This is the outer skin of a glazed, gas-tight cabinet door, hinged on the left. Positions in mm are from the middle of the door opening, seen from the front; depths are from the door's front face.

- The opening is 506 wide and 661 high, with a 22 sealing land all round.
- A separate flat panel closes the back, its rear face at depth 30, and carries the gasket.
- A sheet collar round the window is welded to the back of the skin and to that panel.
- Left edge: two hinges, each with two M5 screws 24 apart, centred at heights ±250.5, depth 17.6.
- Right edge: a latch with M6 screws at heights -26.5 and -74.5, depth 17.6.
- Behind each hinge and the latch, a plate 6 thick, tapped for the screws, is welded inside the flange.
- A rubber glazing frame, 345 × 390 with 60 corner radii, is centred 50 above the middle and grips 6 of the skin's edge.
- The gasket pushes with 436 N in all; the latch holds about 220 N.
- Wiped with isopropanol.

Covering the opening and its 22 mm land gives a face of 550 × 705 mm. I fold four flanges back from it to a depth of 28.8 mm. With the rear panel and the window's collar welded on, this makes a closed box that resists the twist between two hinges and a single latch, so 1.2 mm 304 is enough.

The sheet is laser-cut flat with every hole in it, then folded. Relieved corners let the flanges meet without tearing, and are welded and polished afterwards.

The window is cut 6 mm inside the glazing frame's outline: 333 × 378 mm with 54 mm corners, which lets the rubber run round without kinking. The hinge holes in the left flange are 6 mm for M5 and the latch holes in the right flange 7 mm for M6. That play keeps the skin clear of the screws if a tapped plate is welded slightly off its place. It can't shift the door, which is squared to its opening by the play in the hinges' own 6 mm holes.

The part in OpenSCAD (millimetres):

```openscad
// Lower left door.

$fn = 192;

T = 1.2;
BEND_R = 1.5;
SEAM = 0.2;
LOOSE = [[3, 3.6], [4, 5], [5, 6], [6, 7]];  // screw size, hole with more play
// the lower row
ROW_Z = 482.5;
ROW_HEIGHT = 705;
WINDOW_H = 390;
WINDOW_UP = 50;
LATCH_Z = 480;
DOOR_W = 550;
DOOR_T = 30;
GAP = 5.6;  // from door to frame; squeezes the gasket 30% at the hinges and 24% at the seated latch, with about 0.18 N a mm
FACE_Y = -GAP - DOOR_T;
WINDOW_W = 345;
WINDOW_R = 60;
SEAL_LAP = 6;
HINGE_END = 102;
SCREW_Y = -18;
SCREW_PITCH = 24;
LATCH_PITCH = 48;
PLATE_DOWN = 48;
side = -1;
eps = 0.01;

function pair(pitch) = [-pitch / 2, pitch / 2];

// Section with its top on y = 0 and both top corners rounded.
module bend_profile(width, depth, r) {
    hull() {
        for (x = pair(width - 2 * r))
            translate([x, -r]) circle(r);
        translate([-width / 2, -depth]) square([width, depth - r]);
    }
}

// Block under z = 0 with its four top edges rounded.
module rounded_block(width, length, depth, r) {
    intersection() {
        rotate([90, 0, 0])
            linear_extrude(length + 2 * eps, center = true)
                bend_profile(width, depth, r);
        rotate([90, 0, 90])
            linear_extrude(width + 2 * eps, center = true)
                bend_profile(length, depth, r);
    }
}

// Outer face on z = 0, four flanges folded down, relieved corners.
module pan(width, length, depth, t) {
    difference() {
        rounded_block(width, length, depth, BEND_R + t);
        translate([0, 0, -t])
            rounded_block(width - 2 * t, length - 2 * t, depth, BEND_R);
        for (x = pair(width), y = pair(length))
            translate([x, y, 0]) {
                cube(2 * (BEND_R + t), center = true);
                cube([2 * (t + SEAM), 2 * (t + SEAM), 2 * depth + 2 * eps], center = true);
            }
    }
}

module window(inset) {
    r = WINDOW_R - inset;
    offset(r)
        square([WINDOW_W - 2 * inset - 2 * r, WINDOW_H - 2 * inset - 2 * r], center = true);
}

// Pairs of screw holes through the flange on one edge.
module flange_holes(edge, heights, pitch, size) {
    for (height = heights, y = pair(pitch))
        translate([edge * DOOR_W / 2, height + y, FACE_Y - SCREW_Y])
            rotate([90, 0, 90])
                cylinder(h = 2 * T + 2 * eps, d = lookup(size, LOOSE), center = true);
}

difference() {
    pan(DOOR_W, ROW_HEIGHT, DOOR_T - T, T);
    translate([0, WINDOW_UP, -T - eps])
        linear_extrude(T + 2 * eps) window(SEAL_LAP);
    flange_holes(side, pair(ROW_HEIGHT - 2 * HINGE_END), SCREW_PITCH, 5);
    flange_holes(-side, [LATCH_Z - PLATE_DOWN - ROW_Z], LATCH_PITCH, 6);
}
```
